Three volume knobs on a slide stainer are to be hidden in normal use and reached from above when a front panel tips out by 40°. Design that panel.

Datum: x from the left side plate, y from the front edges of the walls, z from the floor's top. Left and right are as seen from behind the panel, looking out to the operator.
- The opening is 121 wide. A rail lies above at z 74, and the floor is cut away below.
- A 4 mm rod crosses at y -8, z 8: the pivot.
- A fixed 4.2 mm screw sticks out of the right wall at y -12.2, z 31.6, to limit the tilt.
- A 6 mm magnet, its face at y -0.5, sits at x 5.5, z 63 and holds the panel shut with about 5 N.
- The knobs' plate fixes behind the front through two 3.4 mm holes 38 apart, centred, at z 36. The knobs stand from z 48 to 67.
- The tank beside it has its top at z 71; the panel may stand out 15.

Fingers and stain splashes reach it. 400 yearly.

The magnet settles the material: steel. I use 1.5 mm galvanised DX51D, laser-cut, bent and painted against splashes.

The panel is 120 wide, 0.5 mm clear at each side. Its front runs from z 1 to 71, level with the tank, and so covers the knobs. Two cheeks bent back 33 mm behind the walls' edges carry 4.2 mm holes for the pivot rod. They stop at z 43, below the knobs and the magnet.

The right cheek has a curved slot, 4.6 wide, at 24 mm radius from the pivot, where the fixed screw runs. Its end meets the screw at 40°, so no stay is needed.

At the top the sheet turns 12 mm forward and 7 down, a lip to pull by. It stands 13 mm out, within the 15.

The knobs' plate hangs on two M3 studs pressed into 3 mm holes, so no screw heads show in front.

The model, in CadQuery:

```python
"""Volume panel.

x = 0 is the panel's middle, 60.5 from the side plate; the walls' front edges
are at y = 359 and the floor's top is at z = 16.
"""

import math

import cadquery as cq

INNER = 217
DEPTH = 372
FLOOR_Z = 16
PARTITION_X, PARTITION_T, PARTITION_Y = (151, -82), 12, (222, 359)
FRONT_Y = PARTITION_Y[1]
BIN_TOP = 87
SHEET = 1.5
PLATE_T = 8
PLATE_X = -INNER + PLATE_T
PANEL_X, PANEL_OPEN = (PLATE_X + 0.5, PARTITION_X[1] - PARTITION_T / 2 - 0.5), 40
PANEL_HALF = (PANEL_X[1] - PANEL_X[0]) / 2
PANEL_Y, PANEL_PIVOT, STOP_R, STOP_ANGLE = FRONT_Y + 1, (351, 24), 24, 100
DIAL_Z = 64
KNOB_PITCH = 38
STUDS = [(-KNOB_PITCH / 2, 52), (KNOB_PITCH / 2, 52)]


def fold(workplane, t, length, left, right, top):
    """A strip bent twice; left and right are its outer feet, the inner radius is t."""
    (x0, y0), (x1, y1) = left, right
    return (
        workplane.moveTo(x0, y0)
        .lineTo(x0, top - 2 * t)
        .tangentArcPoint((2 * t, 2 * t))
        .lineTo(x1 - 2 * t, top)
        .tangentArcPoint((2 * t, -2 * t))
        .lineTo(x1, y1)
        .lineTo(x1 - t, y1)
        .lineTo(x1 - t, top - 2 * t)
        .tangentArcPoint((-t, t))
        .lineTo(x0 + 2 * t, top - t)
        .tangentArcPoint((-t, -t))
        .lineTo(x0 + t, y0)
        .close()
        .extrude(length)
    )


def around_pivot(r, angle):
    """A point (y, z) at radius r and angle about the panel's pivot."""
    a = math.radians(angle)
    return PANEL_PIVOT[0] + r * math.cos(a), PANEL_PIVOT[1] + r * math.sin(a)


t = SHEET

# front and side cheeks
front = fold(
    cq.Workplane("XY", origin=(0, 0, FLOOR_Z + 1)),
    t,
    DIAL_Z - 5 - (FLOOR_Z + 1),
    (-PANEL_HALF, 326),
    (PANEL_HALF, 326),
    PANEL_Y,
)

top = fold(
    cq.Workplane("YZ", origin=(-PANEL_HALF, 0, 0)),
    t,
    2 * PANEL_HALF,
    (PANEL_Y - t, DIAL_Z - 3),
    (DEPTH, BIN_TOP - 7),  # a short lip
    BIN_TOP,
)

bridge = cq.Workplane("XY", origin=(2 * t - PANEL_HALF, PANEL_Y - t, DIAL_Z - 5)).box(
    2 * PANEL_HALF - 4 * t, t, 2, centered=False
)

stud_holes = (
    cq.Workplane("XZ", origin=(0, PANEL_Y, 0)).pushPoints(STUDS).circle(3 / 2).extrude(t)
)
pivot_holes = (
    cq.Workplane("YZ", origin=(-PANEL_HALF, 0, 0))
    .center(*PANEL_PIVOT)
    .circle(4.2 / 2)
    .extrude(2 * PANEL_HALF)
)

# the slot's end stops the open panel
a0 = STOP_ANGLE - 2
a1 = a0 + PANEL_OPEN + 1.5
r_in, r_out = STOP_R - 4.6 / 2, STOP_R + 4.6 / 2
stop_slot = (
    cq.Workplane("YZ", origin=(PANEL_HALF, 0, 0))
    .moveTo(*around_pivot(r_out, a0))
    .threePointArc(around_pivot(r_out, (a0 + a1) / 2), around_pivot(r_out, a1))
    .tangentArcPoint(around_pivot(r_in, a1), relative=False)
    .threePointArc(around_pivot(r_in, (a0 + a1) / 2), around_pivot(r_in, a0))
    .tangentArcPoint(around_pivot(r_out, a0), relative=False)
    .close()
    .extrude(-t)
)

result = (
    front.union(bridge)
    .union(top)
    .cut(stud_holes)
    .cut(pivot_holes)
    .cut(stop_slot)
)
```
